The nose of a robotic mower rolls on one swivelling castor. Its wheel is made of two identical halves joined at the middle plane; this is one of them.

- Axle height: 45 mm above the lawn.
- Each half holds one 608 bearing (22 mm outside, 7 mm wide), whose outer face lies 23 mm from the middle plane.
- The fork's legs stand 23.5 mm from that plane at the axle, and its crown is 48 mm above the axle.
- Worst load: 120 N on the wheel, downward or from an edge ahead.
- It must swivel on the spot without tearing turf, and shed grass.
- Wet soil and grit, all season.
- 40,000 halves a year.

A one-piece wheel this wide would be a solid lump or need deep cores. Two cupped halves of unfilled PBT, moulded and welded together by ultrasound, give a closed hollow wheel that mud cannot fill. PBT wears slowly in grit. It is less tough than damp PA6, but strong enough: 120 N on a single rib, about 2 x 5.5 mm at its thinnest, come to 11 MPa, against the 50 or so that PBT bears.

The radius is 45 mm, from the axle's height, and leaves 3 mm under the crown. The tread is only about 9.5 mm wide per half and well rounded, so it turns on the spot without digging in. From there the flank rises as a cone to the bearing, which gives grass no ledge to lodge on.

The bearing seat is 21.85 mm, a press of 0.15 mm, with a floor that sets the bearing's depth. In PA6 the press would not last: in damp air PA6 grows by about 0.7%, which opens the seat by 0.15 mm, and wet soil opens it further. The bearing's outer ring would then creep in its seat and let grit in. PBT opens the seat by 0.05 mm at most, which leaves 0.10 mm of press; a light press of 0.06 mm would be down to 0.01 mm. The press stretches the seat by 0.7%, well short of the 3% or more at which PBT yields. The rim's wall is about 2.6 mm. Three ribs carry the load from seat to rim, and their toes reach 3 mm into the other half and centre it. They are spaced so that the ribs of two identical halves fall between each other.

Ultrasound needs a thin edge to melt, which two flat rims would not give it. So the rim's joint face has a ridge 0.6 mm high and 1.2 mm wide along its middle, over 59° round each rib, where it meets the flat face of the other half. Before the weld, one half is turned on the other until it drops by about 0.6 mm; the ridges of both then lie end to end, to within 1°. They melt to a film of 0.14 mm at most, which moves each bearing out by 0.07 mm. The fork leaves 0.5 mm there, of which a shim takes 0.3 mm, so about 0.1 mm stays free.

The part in build123d (millimetres):

```python
"""Castor half."""

import math
from build123d import *

CASTOR_R = 45
CASTOR_HALF_W = 23
CASTOR_SEAT = 21.85  # grips a 608 bearing, also when the PBT is wet


def contour(corners, z=0.0, grow=0.0):
    """A closed wire through corners (x, y, radius) at height z, grown outward."""
    spots = [Vector(c[0], c[1], z) for c in corners]
    hand = math.copysign(1, sum(a.cross(b).Z for a, b in zip(spots, spots[1:] + spots[:1])))
    arcs = []
    for k, spot in enumerate(spots):
        come, go = (spot - spots[k - 1]).normalized(), (spots[(k + 1) % len(spots)] - spot).normalized()
        turn = math.atan2(come.cross(go).Z, come.dot(go))
        if abs(turn) < 1e-9:
            continue
        inward = (go - come).normalized()
        convex = math.copysign(1, turn * hand)
        tip = spot - inward * (convex * grow / math.cos(turn / 2))
        if len(corners[k]) < 3 or not corners[k][2]:
            arcs.append((tip,))
            continue
        r = max(corners[k][2] + convex * grow, 0.3)
        leg = r * abs(math.tan(turn / 2))
        arcs.append((tip - come * leg, tip + inward * (r / math.cos(turn / 2) - r), tip + go * leg))
    edges = []
    for before, arc in zip(arcs[-1:] + arcs, arcs):
        edges.append(Edge.make_line(before[-1], arc[0]))
        if len(arc) > 1:
            edges.append(Edge.make_three_point_arc(*arc))
    return Wire(edges)


def stack(corners, *levels):
    """An outline carried through levels (z, grow): drafted walls and chamfers."""
    return Solid.make_loft([contour(corners, z, grow) for z, grow in levels], ruled=True)


def drafted(corners, z0, z1, grow=0.0, draft=1.0):
    """An outline extruded from z0 to z1, where it is smaller by the draft."""
    return stack(corners, (z0, grow), (z1, grow - abs(z1 - z0) * math.tan(math.radians(draft))))


def turned(profile, at=(0, 0, 0), axis=(0, 0, 1)):
    """A profile of corners (diameter, height, radius) revolved about the axis."""
    face = Face(Plane.XZ * contour([(d / 2, *rest) for d, *rest in profile]))
    return Plane(origin=at, z_dir=axis).location * Solid.revolve(face, 360, Axis.Z)


def rib(a, b, z0, z1, thick=2.0, draft=0.5):
    """A rib from a to b in plan, that thick at z0."""
    side = Vector(b[1] - a[1], a[0] - b[0]).normalized() * thick / 2
    return drafted([tuple(Vector(*p[:2]) + side * k)[:2] for p, k in ((a, 1), (b, 1), (b, -1), (a, -1))], z0, z1, draft=draft)


def across(corners, y0=-300.0, y1=300.0):
    """A side view (x, z, radius) extruded from y0 to y1."""
    return Solid.extrude(Face(Plane.XZ * contour(corners, -y0)), (0, y1 - y0, 0))


def castor_dish():
    rim = 2 * CASTOR_R
    return turned([(0, 0), (rim, 0), (rim - 0.6, 9.5, 7), (70, 11, 4), (34, CASTOR_HALF_W - 0.5, 2), (0, CASTOR_HALF_W - 0.5)])


def castor_room():
    rim = 2 * CASTOR_R
    return turned([(0, -1), (rim - 5.2, -1), (rim - 5.8, 7, 4.5), (69, 8.4, 4), (32.6, CASTOR_HALF_W - 3.2), (27.6, CASTOR_HALF_W - 3.2), (27.4, 13.5), (0, 13.5)])


def castor_ribs():
    """Three ribs, whose toes centre the other half."""
    toe = CASTOR_R - 2.75
    side = [(13, 14), (13, 20.5), (16, 20.5), (34, 9.8), (40, 8.8), (43, 5), (43.2, 0.3), (toe, 0.3), (toe - 0.2, -3), (39, -3), (33, 4)]
    return [Rot(0, 0, a) * (across(side, -2, 2) & rib((10, 0), (50, 0), 21, -4, 2.2)) for a in (30, 150, 270)]


def castor_ridges():
    """They melt in the weld; each lies round a rib, and meets the flat rim of the other half."""
    middle = CASTOR_R - 1.3
    section = [(middle - 0.6, 0.2), (middle - 0.6, 0), (middle, -0.6), (middle + 0.6, 0), (middle + 0.6, 0.2)]
    ridge = Solid.revolve(Face(Plane.XZ * contour(section)), 59, Axis.Z)
    return [Rot(0, 0, a - 29.5) * ridge for a in (30, 150, 270)]


def castor_seat():
    top, floor = CASTOR_HALF_W - 0.5, CASTOR_HALF_W - 7
    return turned([(0, top + 1), (22.6, top + 1), (22.6, top), (CASTOR_SEAT, top - 0.3), (CASTOR_SEAT, floor), (19, floor), (19, 13.5), (0, 13.5)])


with BuildPart() as half:
    add(castor_dish())
    add(castor_room(), mode=Mode.SUBTRACT)
    add(castor_ribs())
    add(castor_ridges())
    add(castor_seat(), mode=Mode.SUBTRACT)

result = half.part
```
